Requirements for the spring element between a drone's spray pump and the tank above it:

- The pump hangs on a flat plate under the tank. Four of these elements, one near each corner, hold it quietly in place.
- Gap between plate and tank when assembled: 5.5 mm.
- A fixed metal spacer, 5 mm across, passes through the middle of each. It runs through a 6.5 mm hole in the plate and must not be touched.
- The element must press the plate down on the washers below it, so that nothing rattles.
- The edge of the nearest screw head is 12 mm from the spacer's axis.
- Pump and plate weigh about 0.45 kg. The pump turns at 3,500 rpm, and landings reach 3 g.
- Pesticide drips on it.
- 4,000 a year.

A plain ring does this job. I cut it from 6 mm EPDM sheet on a steel-rule die: EPDM stands water-based pesticides, and a flat ring needs no mould.

In the 5.5 mm gap it is squeezed by 0.5 mm, or 8 %. With 16 mm outside and 7.5 mm bore it has 157 mm² of rubber. At a modulus of about 3 MPa each ring presses with roughly 40 N. Four of them hold 0.45 kg, which weighs 13 N at 3 g, firmly against the washers.

The bore leaves 1.25 mm all round the spacer and is wider than the plate's hole, so the rubber neither rubs on the metal nor bulges into the hole. The outside stays 4 mm clear of the nearest screw head.

The model, in build123d:

```python
"""Pump pad."""

from build123d import *

PUMP_PAD_T = 6
PUMP_PAD_D = 16
PUMP_PAD_BORE = 7.5


def outline(points, plane=Plane.XY, radius=0):
    """A closed polygon on a plane, its corners rounded if asked."""
    area = sum(a[0] * b[1] - a[1] * b[0] for a, b in zip(points, [*points[1:], points[0]]))
    with BuildSketch(plane) as sketch:
        Polygon(*(points if area > 0 else points[::-1]), align=None)
        if radius:
            fillet(sketch.vertices(), radius)
    return sketch.sketch


def turned(points):
    """Half section (r, z) of a round piece."""
    return outline(points, Plane.XZ)


def box_outline(a0, a1, b0, b1):
    return [(a0, b0), (a1, b0), (a1, b1), (a0, b1)]


with BuildPart() as pad:
    revolve(turned(box_outline(PUMP_PAD_BORE / 2, PUMP_PAD_D / 2, 0, PUMP_PAD_T)), Axis.Z)

result = pad.part
```
